The end wheels of a small underwater crawler need a tyre that grips wet steel and painted floors. The crawler steers by skidding, so the tyre is also dragged sideways.

- Rim: 73.9 mm diameter, 32.5 mm wide. The tyre may not stand out past the rim's outer face.
- Rolling diameter: 100 mm, the same as the other wheels in the row.
- Load: up to 75 N on one wheel, 7 N m of drive torque.
- It crosses weld beads 10 mm high, sideways too.
- Borated water, 50 kGy over its life.
- 40 a year.

Rubber grips wet steel, and EPDM stands about ten times the 50 kGy asked for. Forty a year don't pay for a mould, so the tyre is turned from hard rubber tube, which suits a plain ring.

The bore is 74 mm, which leaves 0.05 mm all round on the rim for adhesive. The ring is 13 mm thick and 32.5 mm wide, like the rim. Over that width 7 N m pulls with 7 / 0.037 = 190 N on 7560 mm², a shear of only 0.025 MPa, so the bond isn't what limits it.

Both shoulders are bevelled at 45 degrees to 11 mm above the floor, so that a tyre dragged sideways rides up on a weld bead. That takes 22 mm of the width, more than a 20 mm tyre has, and leaves a flat tread of 10.5 mm.

Shoulders rounded to 4 mm would end 4 mm above the floor. A 10 mm bead reaches 6 mm higher, where the tyre's side would be upright, and a steep bead would stop it there. The bevels end 1 mm above such a bead, so it always meets a slope. The wheel turns while it is dragged and so slips along the bead too, which leaves less friction to hold it on the slope.

The model, in OpenSCAD:

```openscad
// Tyre. z runs outward along the axle from the middle of the crawler; the rim's outer face is at z = 99.

$fn = 96;

WHEEL_D = 100;
HALF_WIDTH = 99;
RIM_D = 74;
TYRE_W = 32.5;  // as wide as the rim
TYRE_SHOULDER = 11;  // the 45 degree bevels end so far above the floor, clear of a 10 mm weld bead

// Radius against z of the tyre.
module half_section() {
    polygon([
        [WHEEL_D / 2 - TYRE_SHOULDER, HALF_WIDTH - TYRE_W],
        [WHEEL_D / 2, HALF_WIDTH - TYRE_W + TYRE_SHOULDER],
        [WHEEL_D / 2, HALF_WIDTH - TYRE_SHOULDER],
        [WHEEL_D / 2 - TYRE_SHOULDER, HALF_WIDTH],
        [RIM_D / 2, HALF_WIDTH],
        [RIM_D / 2, HALF_WIDTH - TYRE_W]
    ]);
}

module tyre() {
    rotate_extrude() half_section();
}

tyre();
```
